Job: turn a motor's rotation into a circle of 4.5 mm diameter for the head of a tube mixer, at up to 3,000 rpm and 38 N mm.

Heights are from the motor's mounting face. The motor shaft is 8 mm, ends at 19 mm, and has a flat 3.5 mm from its axis from 5 mm up. A 608 bearing (8 x 22 x 7 mm) must sit 2.25 mm off the shaft's axis, from 22 to 29 mm, held both ways; only its inner ring may be touched. The head above leaves room up to 31.8 mm.

A counterweight plate 4 mm thick with a 16.5 mm hole, centred on the bearing's axis, lies at 12.5 mm. Its two M3 screws are 7 mm from that axis toward the shaft and 8.5 mm to either side.

The motor plate's top is at 4 mm, and screw heads stand to 6.4 mm outside a 19 mm radius. Someone may lean on the head with 50 N, 32 mm off the bearing's axis. We need 3,000 a year.

Almost every face is round about the bearing's axis, so this is a turned part, in free-cutting steel, blackened. Only the shaft's bore lies off centre: 8 mm, 2.25 mm to one side and 14 mm deep, so that the shaft bottoms in it.

The hub is 28 mm across and 7.5 mm high. That buries two M4 x 8 set screws completely, one on the shaft's flat and one square to it, and its top carries the counterweight. A 16 mm neck rises through the plate's hole and still leaves 1.75 mm of wall beside the offset bore.

An 11 mm shoulder, 0.7 mm high, touches only the bearing's inner ring. The pin is 8.006 mm, a light press fit, with a groove for a 6 mm retaining clip above the bearing. The lean of 50 N × 32 mm = 1.6 N m makes about 32 MPa at the pin's root, which this steel carries easily.

The part in build123d (millimetres):

```python
"""Eccentric. Turned about the crank pin; the motor's bore lies off centre, toward -x, with one set screw on the shaft's flat and one square to it.
The part's z = 0 is the hub's underside, 5 mm above the motor's mounting face. PLATE_Z (that face), HUB_Z and BEARING_Z are heights above the bench."""

from build123d import *

PLATE_Z = 37.5
SHAFT_D = 8
SHAFT_L = 19
THROW = 2.25
HUB_Z, HUB_D, HUB_H, NECK_D, SHOULDER_D, SHOULDER_H, SET_SCREW_Z = 42.5, 28, 7.5, 16, 11, 0.7, 3.8
HUB_BORE = PLATE_Z + SHAFT_L - HUB_Z  # the motor's shaft bottoms in the bore
WEIGHT_HOLES = [(-7, 8.5), (-7, -8.5)]
BEARING_Z = 59.5
BORE = 8
BEARING_W = 7
PIN_D = BORE + 0.006
PIN_Z = BEARING_Z - HUB_Z
EDGE = 0.5
GROOVE_D, GROOVE_W, GROOVE_Z, ECCENTRIC_L = 6, 0.75, PIN_Z + BEARING_W, PIN_Z + BEARING_W + 2.2  # DIN 6799 clip
UP = (Align.CENTER, Align.CENTER, Align.MIN)


def turned(*profile):
    """A solid round z from (radius, height) corners."""
    with BuildPart() as part:
        with BuildSketch(Plane.XZ):
            Polygon(*profile, align=None)
        revolve()
    return part.part


hub, neck, shoulder, pin, shaft = HUB_D / 2, NECK_D / 2, SHOULDER_D / 2, PIN_D / 2, SHAFT_D / 2
with BuildPart() as eccentric:
    add(turned((0, 0), (hub - EDGE, 0), (hub, EDGE), (hub, HUB_H - EDGE), (hub - EDGE, HUB_H), (neck, HUB_H), (neck, PIN_Z - SHOULDER_H), (shoulder, PIN_Z - SHOULDER_H),
               (shoulder, PIN_Z), (pin, PIN_Z), (pin, GROOVE_Z), (GROOVE_D / 2, GROOVE_Z), (GROOVE_D / 2, GROOVE_Z + GROOVE_W), (pin, GROOVE_Z + GROOVE_W),
               (pin, ECCENTRIC_L - EDGE), (pin - EDGE, ECCENTRIC_L), (0, ECCENTRIC_L)))
    with Locations((-THROW, 0)):
        add(turned((0, 0), (shaft + EDGE, 0), (shaft, EDGE), (shaft, HUB_BORE), (0, HUB_BORE + 0.3 * SHAFT_D)), mode=Mode.SUBTRACT)
    with Locations(*[Pos(-THROW, 0, SET_SCREW_Z) * Rot(0, 0, angle) * Rot(0, 90, 0) for angle in (180, 90)]):
        Cylinder(2, hub, align=UP, mode=Mode.SUBTRACT)
    with Locations(*WEIGHT_HOLES):
        Hole(1.5, HUB_H)

result = eccentric.part
```
